This part joins the two fork legs of a child's tricycle to the steering pivot. Datum: the point where the steering axis meets the pivot sleeve's lower end.

- The sleeve is 104.2 mm long and 15.9 mm outside. It is clamped end to end by an M10 bolt with 20 mm washers, and it turns inside the frame's 22.2 mm head tube.
- The legs are upright 17.5 mm tubes, 62 mm either side and 30 mm ahead.
- A stop housing, 47 mm wide, must stand at the sleeve's lower end, from 25 mm ahead to 2 mm behind the axis.
- A 25.4 mm frame tube runs back from the head tube, 45 mm up. The part swings 38 degrees each way past it.
- Worst load: 275 N forward at the wheel axle, 208 mm below, together with 3.6 kN sideways on the stop housing, which the pivot beside it holds.
- Yearly need: 10,000, for outdoor use.

The sleeve has to be held at both ends and the legs at both sides, and one folded channel does both. An upright web 106.3 mm wide fits between the legs with 0.1 mm a side for welding. Two flanges fold back from it, 104.2 mm apart inside, with a 10.5 mm hole each for the bolt.

The flanges' mid-planes are 107.6 mm apart, so the forward load puts 275 x 314 / 107.6 = 803 N on the lower one. On the bolt's 10 mm in 3.42 mm steel that is 23 MPa, or 108 with the stop's force.

The flanges are full width beside the legs, for weld length. They then narrow to a rounded nose 16 mm behind the axis, still wide enough under the stop housing.

It is stamped and folded in a progressive die. The inside radius of 3.5 mm is about one thickness, which calls for the cold-forming grade S355MC. Zinc plating follows welding.

CAD program (CadQuery, mm):

```python
"""Bracket. The origin is on the steering axis, 44.58 mm above the pivot sleeve's lower end; x points rearward and z up."""

import cadquery as cq

TUBE_D = 17.462
LEG_X, LEG_Y = -30, 62
BRACKET_T, BRACKET_R, BRACKET_TOP, BRACKET_BOTTOM, BRACKET_NOSE, BRACKET_CHEEK = 3.42, 3.5, 63, -48, 16, 12
BRACKET_W = 2 * LEG_Y - TUBE_D - 0.2
PIVOT_HOLE = 10.5


def channel(width, height, length, thickness, radius):
    """A bent channel along y; its back lies on z = 0 and its flanges point down."""
    inside = (
        cq.Workplane("XY", origin=(0, 0, -height - thickness))
        .box(width - 2 * thickness, 2 * length, height, centered=(True, True, False))
        .edges(">Z and |Y").fillet(radius)
    )
    return (
        cq.Workplane("XY", origin=(0, 0, -height))
        .box(width, length, height, centered=(True, True, False))
        .edges(">Z and |Y").fillet(radius + thickness)
        .cut(inside)
    )


def bracket_flange():
    """A flange from above: it narrows from the web to a round nose about the pivot."""
    front, half = LEG_X - BRACKET_T / 2, BRACKET_W / 2
    return (
        cq.Sketch()
        .polygon([(front, -half), (front + BRACKET_CHEEK, -half), (BRACKET_NOSE, -BRACKET_NOSE),
                  (BRACKET_NOSE, BRACKET_NOSE), (front + BRACKET_CHEEK, half), (front, half), (front, -half)])
        .vertices(">X").fillet(BRACKET_NOSE)
    )


front, height = LEG_X - BRACKET_T / 2, BRACKET_TOP - BRACKET_BOTTOM
bracket = (
    channel(height, BRACKET_NOSE - front, BRACKET_W, BRACKET_T, BRACKET_R)
    .rotate((0, 0, 0), (0, 1, 0), -90)
    .translate((front, 0, BRACKET_TOP - height / 2))
    .intersect(cq.Workplane("XY").placeSketch(bracket_flange()).extrude(height, both=True))
    .faces(">Z").workplane(origin=(0, 0, 0))
    .hole(PIVOT_HOLE)
)

result = bracket
```
